- Closes the middle of a forklift's curved rear, low down, between two corner skirts.
- Datum: the centre of the rear arc, on the truck's middle plane; heights from the floor.
- Corner skirts: outer faces at R2,097, ending 6.15° either side of the middle, from z 50 to 300.
- A bumper shelf butts against the outer face at z 92 to 100, along the full width, and is welded to it. It is 35 deep, carries a bumper rail of 8 x 60 on its outer edge, and runs on along the corner skirts, to which it is welded too.
- Covers start at z 300.
- Two charging leads, Ø14, pass through at z 128, 90 either side of the middle.
- Inside, the steered drive unit sweeps a radius of 228 round an axis 1,700 from the datum.
- Load: the truck can push itself backwards with 7.3 kN against something that reaches in over the bumper, at worst at z 300.
- Needed: 200 a year, for rental trucks that are often knocked.

This strip continues the corner skirts, so its outer radius of 2,097 and its height from 50 to 300 follow from them. Thickness is the real choice. I take 10 mm S235, cut flat by laser and rolled to one plain arc. The shelf holds it up to z 100, so a push on the top edge bends it with 7,300 × 0.2 = 1.46 kN m. Spread over the strip's 449 mm, that is 195 MPa, under yield; a sharper knock can dent it.

The shelf can't hold that moment alone, though. With open seams, only the shelf and its rail would run on to the corner skirts at each end, 95 mm of 8 mm plate in all. Half the moment, 730 N m, would twist them with 730,000 × 8 / (95 × 8³ / 3) = 360 MPa, and S235 yields in shear at 136: the strip would tip inward under the full push. So both ends are bevelled on the inside, 9 mm at 45°, and butt-welded to the corner skirts over their full height. The weld must go right through, and is ground flush outside before the shelf goes on. The 10 mm skirt then shares the twist: 730,000 × 10 / (95 × 8³ / 3 + 250 × 10³ / 3) = 73 MPa.

Each end stops about 1 mm short of its neighbour, which leaves room for the spread of rolling; the weld fills the gap.

The leads get 26 mm holes, square to the curve, with 6 mm free all round. The inner face stays 387 from the steering axis, far outside the drive unit's sweep.

The part in CadQuery (millimetres):

```python
"""Centre skirt. The origin lies on the floor under the steering axis, y pointing into the truck; the brief's datum is at y = REAR_CENTRE."""

import math
import cadquery as cq

REAR_R, REAR_CENTRE = 2100, 1700  # the rear is an arc about x 0, y REAR_CENTRE
SKIN, GROUND = 3, 50
SKIRT_T, SKIRT_TOP, SKIRT_SEAM = 10, 300, 225
SEAM_BEVEL = 9  # on the inside of both ends, for the butt welds to the corner skirts
BUMPER_Z = (40, 100)
CHARGE_PITCH = 180
SIDES = (1, -1)  # right, left


def point(s, inset):
    """The point at s along the rear arc, + to the right, seen from the arc's centre."""
    r, angle = REAR_R - inset, s / REAR_R
    return r * math.sin(angle), -r * math.cos(angle)


end = SKIRT_SEAM - 0.5
outer, inner = SKIN, SKIN + SKIRT_T

result = (
    cq.Workplane("XY", origin=(0, REAR_CENTRE, GROUND))
    .moveTo(*point(-end, outer))
    .threePointArc(point(0, outer), point(end, outer))
    .lineTo(*point(end, inner))
    .threePointArc(point(0, inner), point(-end, inner))
    .close()
    .extrude(SKIRT_TOP - GROUND)
    .edges("|Z")
    .edges(">Y")
    .chamfer(SEAM_BEVEL)
)

# charging leads
lead = (
    cq.Workplane("XZ", origin=(0, REAR_CENTRE - REAR_R, BUMPER_Z[1] + 28))
    .circle(26 / 2)
    .extrude(-2 * SKIRT_T)
)
for side in SIDES:
    angle = math.degrees(side * CHARGE_PITCH / 2 / REAR_R)
    result = result.cut(lead.rotate((0, REAR_CENTRE, 0), (0, REAR_CENTRE, 1), angle))
```
